This gear is the last one in the feed drive of a table tennis ball launcher, and it carries the wheel that pushes the balls. Heights are measured forward from the back of the machine's column.

- It turns on a fixed plastic shaft, 8.0 mm across at height 4.5, narrowing by 0.6° a side to its end at 33.5. A flat plate lies behind it at 4.5.
- Its pinion has 10 teeth of module 1, shifted by +0.35, on an axis 53 mm away. Root radius is 3.85, tip radius 6.3, teeth from 5.5 to 12. Ratio 9.6:1.
- Another gear sweeps over it from height 12 up.
- The ball wheel slides on from the front and sits from 25 to 33.2. At height 25 its bore is 13.35 mm with two flats 11.1 apart; bore and flats narrow by 0.6° a side toward the front. A washer at 33.5 keeps it on.
- Torque is 0.28 N m, or 1.1 stalled, at up to 26 rpm.
- Air from dry to damp; greased once.
- 4,000 a year.

A ratio of 9.6 to a 10-tooth pinion means 96 teeth, shifted by -0.35 to keep the 53 mm distance. Stalled, the teeth carry 1.1 / 0.048 = 23 N over a 5 mm face, which suits moulded nylon PA6.

Nylon grows in damp air; I allow 0.8%, or 0.39 mm at the 48.6 mm tip radius. Dry tip clearance is 53 - 48.6 - 3.85 = 0.55 mm, so 0.16 is left, less any growth of the pinion. My own roots are cut 0.25 deeper and the teeth are thinned to match.

The web is 2.2 mm thick with six ribs behind it, so the rim stays flat without a thick section. A long hub reaches from the plate to 32.4 and steadies the gear on its shaft with 0.1 mm of room a side. From height 25 it has two flats to drive the ball wheel, 11 mm apart there and narrowing by 0.6° a side as the wheel's do, which keeps 0.05 mm of room a side all along. The hub stops 1.1 mm short of the washer, so the gate's stub on its end cannot rub.

CAD program (build123d, mm):

```python
"""Main gear."""

import math
from build123d import *

DRAFT, RIB_DRAFT = 1.0, 0.6
GREEN_STAGE = (1, 10, 96)
GEAR_SHIFT, BACKLASH = 0.35, 0.2  # in modules
SWELL_ROOM = 0.25
GATE_SINK = 0.6
PLATE_TOP = 4.5
MAIN_LEVEL = (6, 11)
SHAFT_D = 8
SHAFT_END = 33.5
RUN = 0.2
HUB_D = 13
HUB_FLATS = 11
WHEEL_Z = 25


def tan(angle):
    return math.tan(math.radians(angle))


def polar(radius, angle, centre=(0, 0)):
    return centre[0] + radius * math.cos(math.radians(angle)), centre[1] + radius * math.sin(math.radians(angle))


def bent(corners, closed=False):
    """A wire of straights and arcs through corners (point, radius)."""
    points, runs = [Vector(p) for p, _ in corners], []
    for i, (p, (_, r)) in enumerate(zip(points, corners)):
        if r <= 0 or not closed and i in (0, len(points) - 1):
            runs.append((p, [], p))
            continue
        a, b = (points[i - 1] - p).normalized(), (points[(i + 1) % len(points)] - p).normalized()
        half = math.radians(a.get_angle(b)) / 2
        start, end = p + a * (r / math.tan(half)), p + b * (r / math.tan(half))
        runs.append((start, [Edge.make_three_point_arc(start, p + (a + b).normalized() * (r / math.sin(half) - r), end)], end))
    edges = []
    for (_, arc, leave), (enter, _, _) in zip(runs, runs[1:] + runs[:closed]):
        edges += arc + ([Edge.make_line(leave, enter)] if (enter - leave).length > 1e-4 else [])
    return Wire(edges)


def shifted(corners, left, closed=True):
    """The same corners moved to the left of their way, which is inward on an outline."""
    points, moved = [Vector(c[0], c[1]) for c in corners], []
    for i, (p, c) in enumerate(zip(points, corners)):
        a, b = (p - points[i - 1]).normalized(), (points[(i + 1) % len(points)] - p).normalized()
        if not closed:
            a, b = b if i == 0 else a, a if i == len(points) - 1 else b
        q = p + Vector(-a.Y - b.Y, a.X + b.X) * (left / (1 + a.dot(b)))
        moved.append((q.X, q.Y, max(c[2] - left * math.copysign(1, a.cross(b).Z), 0.2) if c[2] else 0))
    return moved


def sketch(outline, z=0, inset=0, plane=Plane.XY):
    if len(outline) == 1:
        u, v, r = outline[0]
        return plane * Face(Wire.make_circle(r - inset, Plane((u, v, z))))
    return plane * Face(bent([((u, v, z), r) for u, v, r in shifted(outline, inset)], closed=True))


def oblong(u0, u1, v0, v1, r=0):
    (u0, u1), (v0, v1) = sorted((u0, u1)), sorted((v0, v1))
    return [(u0, v0, r), (u1, v0, r), (u1, v1, r), (u0, v1, r)]


def centred(width, height, r=0, at=(0, 0)):
    return oblong(at[0] - width / 2, at[0] + width / 2, at[1] - height / 2, at[1] + height / 2, r)


def disc(d, at=(0, 0)):
    return [(at[0], at[1], d / 2)]


def pad(outline, z0, z1, draft=0, inset=0, plane=Plane.XY, mode=Mode.ADD):
    """An extrusion from z0 to z1 that narrows toward z1 by its draft."""
    if draft < 0:
        z0, z1, draft, inset = z1, z0, -draft, inset + abs(z1 - z0) * tan(draft)
    base, way = sketch(outline, z0, inset, plane), plane.z_dir * math.copysign(1, z1 - z0)
    return extrude(base if base.normal_at().dot(way) > 0 else -base, amount=abs(z1 - z0), taper=draft, mode=mode)


def pocket(outline, z0, z1, draft=0, inset=0, plane=Plane.XY):
    return pad(outline, z0, z1, draft, inset, plane, Mode.SUBTRACT)


def teeth(module, count, shift, z=0, deeper=0, thinner=0):
    """An involute gear's outline, 20 degree pressure angle, with a tooth on +x."""
    pitch, base = module * count / 2, module * count / 2 * math.cos(math.radians(20))
    root, tip = pitch + module * (shift - 1.25) - deeper, pitch + module * (shift + 0.95)
    half = (math.pi / 2 + 2 * shift * tan(20) - BACKLASH / 2 - thinner / module) / count + tan(20) - math.radians(20)

    def flank(r, side, k):
        roll = math.acos(min(base / r, 1))
        return Vector(*polar(r, 360 * k / count + side * math.degrees(half - math.tan(roll) + roll)), z)

    low, edges = max(root, base), []
    for k in range(count):
        up, down = ([flank(r, side, k) for r in (low, 0.55 * low + 0.45 * tip, tip)] for side in (-1, 1))
        edges += [Edge.make_three_point_arc(*up), Edge.make_line(up[2], down[2]), Edge.make_three_point_arc(*down[::-1])]
        gap = [down[0], *([flank(root, 1, k), flank(root, -1, k + 1)] if root < low else []), flank(low, -1, k + 1)]
        edges += [Edge.make_line(a, b) for a, b in zip(gap, gap[1:])]
    return Face(Wire(edges))


with BuildPart() as p:
    low, top = MAIN_LEVEL
    extrude(teeth(GREEN_STAGE[0], GREEN_STAGE[2], -GEAR_SHIFT, low, SWELL_ROOM, 2 * SWELL_ROOM * tan(20)), amount=top - low, dir=(0, 0, 1))
    pocket(disc(GREEN_STAGE[0] * GREEN_STAGE[2] - 7.6), low, top - 2.2, 2)
    for k in range(3):
        pad(centred(GREEN_STAGE[0] * GREEN_STAGE[2] - 6, 1.5), top - 2.2, low + 0.4, plane=Plane.XY.rotated((0, 0, 60 * k)))
    pad(disc(HUB_D + 0.6), top, PLATE_TOP, DRAFT)
    pad(disc(HUB_D + 0.5), top, SHAFT_END - 0.5 - GATE_SINK, RIB_DRAFT)
    for side in (-1, 1):  # two flats drive the pickup wheel
        pocket(oblong(-HUB_D, HUB_D, side * HUB_FLATS / 2, side * HUB_D), WHEEL_Z, SHAFT_END, -RIB_DRAFT)
    pocket(disc(SHAFT_D + RUN), PLATE_TOP, SHAFT_END, RIB_DRAFT)

result = p.part
```
